A ball screw is driven through a jaw coupling that turns at 600 rpm, under the lift-off bed of a massage table. Whoever services the slide with the bed off must not touch it. Please design the cover.

Take the servo's mounting face as zero and the screw's axis as centre. The motor plate fills the first 10 mm; it is 84 mm wide and its top is 35 mm above the axis. It has two M4 threads in that top, 35 mm to either side, 5 mm from zero. Two toes of the plate, no wider than it, run on to 59 mm, 18 to 28 mm below the axis. The coupling is 30 mm across and runs from 19 to 54 mm; a lock nut, 22 mm across flats, follows from 65 mm. The screw's bearing block starts at 73.5 mm. It is 70 mm wide up to 10 mm above the axis and 40 mm wide from there up to 20 mm, and stands on a pad 70 mm wide, whose top is 28 mm below the axis.

Limits: a carriage passes 42 mm above the axis, a frame tube lies 38 mm below it, and a cable trough's wall stands 49 mm to one side. Indoors, some grease. 100 a year.

The cover only has to keep fingers out. It is a U of 1.2 mm DC01 with a flap at one end: laser cut, three bends, painted.

A plain U does not keep them out: its end toward the bearing block is open, 15 mm high over the block's middle and 25 mm over its shoulders, and the coupling turns only 17 mm inside. So a third bend closes that end: a flap 84 mm wide, folded down from the top face, with its outer face at 71 mm. Its slot for the lock nut is 32 mm wide, open below, and reaches 16 mm above the axis; the bearing block covers it from 2.5 mm away.

Over the pad the flap ends 27 mm below the axis, 1 mm clear. A flap that ends level there leaves a hole 10 mm wide on each side of the pad, so beside the pad it runs on down to the legs' ends. That leaves gaps of 2 mm to the pad and 3.4 mm to the legs. The reliefs in the two top corners, which let the bends meet, are 4.6 by 3.6 mm seen from above, too small for a finger.

It lies on the motor plate's top and is held there by two M4 button screws through 4.5 mm holes. Its top face is 36.2 mm above the axis, and with the screw heads about 38.4, so the carriage still passes 3.6 mm above them. The legs stand 90.8 mm apart inside, 3.4 mm clear of the plate on each side. Outside they measure 93.2 mm, which leaves 2.4 mm to the cable trough. They end 1 mm above the frame tube, which closes the gap under most of the coupling.

At 71 mm long it covers the coupling and most of the lock nut, and stops 2.5 mm short of the bearing block. It lifts straight off after two screws, which gives access to the coupling's set screws.

The model, in CadQuery:

```python
"""Coupling guard. Origin on the screw's axis at the servo's mounting face; z (UP in the code) runs along the screw, and y (FAR) points up."""

import cadquery as cq

BOTH = (-1, 1)
CLEARANCE = {2: 2.4, 3: 3.4, 4: 4.5, 5: 5.5, 6: 6.6, 8: 9}
SKIN = 1.2
PLATE = 10
SUPPORT_H = 28
MOTOR_PLATE_W, MOTOR_PLATE_TOP, GUARD_L, GUARD_SCREWS = 84, 35, 71, 35
NUT_SLOT_W, NUT_SLOT_TOP, PAD_NOTCH_W = 32, 16, 74  # openings of the end flap


def block(width, y0, y1, z0, z1):
    """Box centred on x = 0, between the given heights and stations along the screw."""
    return cq.Workplane(origin=(0, y0, z0)).box(width, y1 - y0, z1 - z0, centered=(True, False, False))


x, top, low = MOTOR_PLATE_W / 2 + 4, MOTOR_PLATE_TOP + SKIN / 2, 1 - SUPPORT_H - PLATE
outside = top + SKIN / 2

# bent sheet over the coupling: inside radius SKIN, outside radius 2 * SKIN
inner = block(2 * x - SKIN, low, MOTOR_PLATE_TOP, 0, GUARD_L).edges("|Z and >Y").fillet(SKIN)
guard = block(2 * x + SKIN, low, outside, 0, GUARD_L).edges("|Z and >Y").fillet(2 * SKIN).cut(inner)

# corner reliefs
guard = guard.cut(cq.Workplane(origin=(0, outside, GUARD_L)).box(3 * x, 6 * SKIN, 6 * SKIN))

end = GUARD_L - SKIN / 2  # a flap keeps fingers out of the end toward the bearing block
root = end - 4 * SKIN
inner = block(MOTOR_PLATE_W, low, MOTOR_PLATE_TOP, root, GUARD_L - SKIN).edges(">Y and >Z").fillet(SKIN)
flap = block(MOTOR_PLATE_W, low, outside, root, GUARD_L).edges(">Y and >Z").fillet(2 * SKIN).cut(inner)
guard = guard.union(flap)

# open below, so that the guard lifts off over lock nut and pad
for width, high in ((NUT_SLOT_W, NUT_SLOT_TOP), (PAD_NOTCH_W, 1 - SUPPORT_H)):
    guard = guard.cut(block(width, low - 1, high, GUARD_L - 2 * SKIN, GUARD_L + 2 * SKIN))

guard_screws = (
    cq.Workplane("XZ", origin=(0, MOTOR_PLATE_TOP, 0))
    .pushPoints([(s * GUARD_SCREWS, PLATE / 2) for s in BOTH])
    .circle(CLEARANCE[4] / 2)
    .extrude(2 * SKIN, both=True)
)
result = guard.cut(guard_screws)
```
